Two tension springs cushion the drive of a powered leg. Their upper ends need an anchor that slides on the shank, so that their pull can be set by hand.

Datum: the shank's axis at the anchor's top face, x forward, z up.

- Shank: 20 x 20 mm profile with slot 5. The anchor slides 8 mm down from its top position.
- Springs: 14 mm outside, one each side, centred at y = ±17.5. Each hooks on a grooved post with an M4 x 5 thread, at x = 1.5, z = −8.2. They run down and backward, 33 to 41 degrees from upright, and pull 113 N each, 155 at most.
- Two M3 studs at x = −3.5, y = ±13.4 draw the anchor up from above.
- One M4 screw at z = −8.2 locks it to a nut in the shank's rear slot.

Dry indoor use, five a year.

I mill the block from 6061-T6 bar, 26 x 40 x 20 mm, round a 20.2 mm square socket that slides on the shank. Drilled reliefs in the socket's corners let the profile's edges pass.

The springs lie close to the shank, only 0.5 mm off its sides, so each needs a pocket. The pocket is 15 mm wide under a 2.5 mm roof, and opens down and backward along the spring's flattest line. A web 5.6 mm thick stays between pocket and socket, and takes the post's 5 mm thread. The hook then pulls only 1.8 mm from the web's face, which keeps the post's bending small.

The studs are glued into threads in the roof and web. Only 0.8 mm of metal remains between thread and pocket. A 4.5 mm hole at the rear takes the locking screw. Small rows of holes and two shallow seams mark the outside.

CAD program (FreeCAD, mm):

```python
"""Spring block."""

import math

import FreeCAD as App
import Part
from FreeCAD import Vector

CLEAR = {2: 2.4, 2.5: 2.9, 3: 3.4, 4: 4.5, 5: 5.5, 6: 6.6}
PROFILE = 20
SOCKET_W, SOCKET_CORNER = 20.2, 3.2  # what takes the profile
SOCKET_LEAD_IN, SOCKET_MOUTH_CORNER = 0.5, 2.5
RELIEF_D, RELIEF_AT = 4, 8.3  # drilled corners of the sockets
FITTING_X = 13  # front and rear faces
BLOCK_TOP, BLOCK_H, BLOCK_W = -163, 20, 40
BLOCK_TRAVEL = 8  # downward, to soften the springs
DRAW_X = -3.5
DRAW_Y = 13.4
POCKET_W, POCKET_ROOF, POCKET_CORNER, POCKET_WEB_Y = 15, 2.5, 2.2, 15.7
NOTCH_D, NOTCH_L, NOTCH_Z, NOTCH_PITCH, NOTCHES = 1.5, 4, -9.5, 2.7, 4
NOTCH_X = (10, FITTING_X + NOTCH_D / 6)  # a row of holes in each front leg, and one in its edge
CHEEK_SEAM_Y, SEAM_W, SEAM_DEPTH = 14.5, 1, 0.3
ROCKER_X = -21.5
ROCKER_Z = -231
ROCKER_SWING = 10
SPRING_EYE = (-5, 17)
SPRING_POST = (1.5, -8.2)  # from the spring block's top
SPRING_OD = 14  # its hooks are bent over more than twice the wire
POST_HEAD = 7


def turned(point, angle):
    """A point (x, z) turned about y, the way that the knee bends."""
    c, s = math.cos(math.radians(angle)), math.sin(math.radians(angle))
    return point[0] * c - point[1] * s, point[0] * s + point[1] * c


SPRING_RUN = Vector(SPRING_POST[0] - ROCKER_X - SPRING_EYE[0], 0, BLOCK_TOP + SPRING_POST[1] - ROCKER_Z - SPRING_EYE[1])
UP = Vector(0, 0, 1)
REAR = Vector(-1, 0, 0)
SIDES = (-1, 1)


def contour(*nodes):
    """A face within an anticlockwise outline of corners (x, y) and rounded corners (x, y, r)."""
    points = [Vector(n[0], n[1], 0) for n in nodes]
    edges, ends = [], []
    for i, node in enumerate(nodes):
        p = points[i]
        if len(node) == 2:
            ends.append((p, p, None))
            continue
        r = node[2]
        back = (points[i - 1] - p).normalize()
        ahead = (points[(i + 1) % len(points)] - p).normalize()
        half_angle = back.getAngle(ahead) / 2
        length = r / math.tan(half_angle)
        start, end = p + back * length, p + ahead * length
        middle = p + (back + ahead).normalize() * (r / math.sin(half_angle) - r)
        ends.append((start, end, Part.Arc(start, middle, end).toShape()))
    for (_, end, arc), (start, _, _) in zip(ends, ends[1:] + ends[:1]):
        if arc:
            edges.append(arc)
        edges.append(Part.LineSegment(end, start).toShape())
    return Part.Face(Part.Wire(edges))


def rounded_square(width, corner, z):
    h = width / 2
    face = contour((h, h, corner), (-h, h, corner), (-h, -h, corner), (h, -h, corner))
    return face.translated(Vector(0, 0, z))


def side(face, y):
    """A face drawn in the side view, stood up at y."""
    return face.rotated(Vector(0, 0, 0), Vector(1, 0, 0), 90).translated(Vector(0, y, 0))


def bore(places, d, depth):
    """Flat-bottomed or through holes, from places (point, direction out of the work)."""
    return [Part.makeCylinder(d / 2, depth, point, out * -1) for point, out in places]


def socket(mouth, end):
    """The square room for the profile, from the face by which it enters."""
    height = end - mouth
    tools = [rounded_square(SOCKET_W, SOCKET_CORNER, mouth).extrude(Vector(0, 0, height))]
    for x in (-RELIEF_AT, RELIEF_AT):
        for y in (-RELIEF_AT, RELIEF_AT):
            tools.append(Part.makeCylinder(RELIEF_D / 2, height, Vector(x, y, mouth)))
    tools.append(square_lead_in(mouth, SOCKET_W, SOCKET_MOUTH_CORNER))
    return tools


def square_lead_in(z, width, corner):
    outer = rounded_square(width + 2 * SOCKET_LEAD_IN, corner, z)
    inner = rounded_square(width, corner - SOCKET_LEAD_IN, z + SOCKET_LEAD_IN)
    return Part.makeLoft([outer.OuterWire, inner.OuterWire], True, True)


BLOCK_SCREW = (Vector(-FITTING_X, 0, SPRING_POST[1]), REAR)
DRAW_STUDS = [(Vector(DRAW_X, s * DRAW_Y, 0), UP) for s in SIDES]
SPRING_POSTS = [(Vector(SPRING_POST[0], s * POCKET_WEB_Y, SPRING_POST[1]), Vector(0, s, 0)) for s in SIDES]

x, z = turned(SPRING_EYE, ROCKER_SWING)
along = (SPRING_RUN + Vector(SPRING_EYE[0] - x, 0, SPRING_EYE[1] - z - BLOCK_TRAVEL)).normalize()  # a spring at its flattest
slope, room, web = along.z / along.x, SPRING_OD / 2 + 1, POST_HEAD / 2 + 1.5
spring_side = lambda x: (x, SPRING_POST[1] + room / along.x + (x - SPRING_POST[0]) * slope)
web_edge = lambda x: (x, SPRING_POST[1] - web / along.z - (x - SPRING_POST[0]) / slope)
half, below = POCKET_W / 2, -BLOCK_H - 5
mouth = [spring_side(-half), spring_side(-FITTING_X - 1), (-FITTING_X - 1, below), (half, below)]
pocket = contour((half, -POCKET_ROOF, POCKET_CORNER), (-half, -POCKET_ROOF, POCKET_CORNER), *mouth)
shoulder = spring_side(SPRING_POST[0] - web * along.x - room * along.z)
passage = contour((*web_edge(half), POCKET_CORNER), (*shoulder, POCKET_CORNER), *mouth[1:])

block = Part.makeBox(2 * FITTING_X, BLOCK_W, BLOCK_H, Vector(-FITTING_X, -BLOCK_W / 2, -BLOCK_H))
tools = socket(-BLOCK_H, 0)
for s in SIDES:  # a pocket for each spring, with a web for its post
    outward = Vector(0, s, 0)
    tools.append(side(pocket, s * POCKET_WEB_Y).extrude(outward * (BLOCK_W / 2)))
    tools.append(side(passage, s * PROFILE / 2).extrude(outward * (BLOCK_W / 2)))
    notches = [(Vector(x, s * BLOCK_W / 2, NOTCH_Z - k * NOTCH_PITCH), outward) for x in NOTCH_X for k in range(NOTCHES)]
    tools += bore(notches, NOTCH_D, NOTCH_L)
for s in SIDES:  # seams of the cheeks
    corner = Vector(FITTING_X - SEAM_DEPTH, s * CHEEK_SEAM_Y - SEAM_W / 2, -BLOCK_H - 1)
    tools.append(Part.makeBox(2 * SEAM_DEPTH, SEAM_W, BLOCK_H + 2, corner))
tools += bore(SPRING_POSTS, 4, POCKET_WEB_Y)  # M4
tools += bore(DRAW_STUDS, 3, BLOCK_H)  # M3
tools += bore([BLOCK_SCREW], CLEAR[4], FITTING_X)
for tool in tools:
    block = block.cut(tool)

result = block.removeSplitter()
Part.show(result)
```
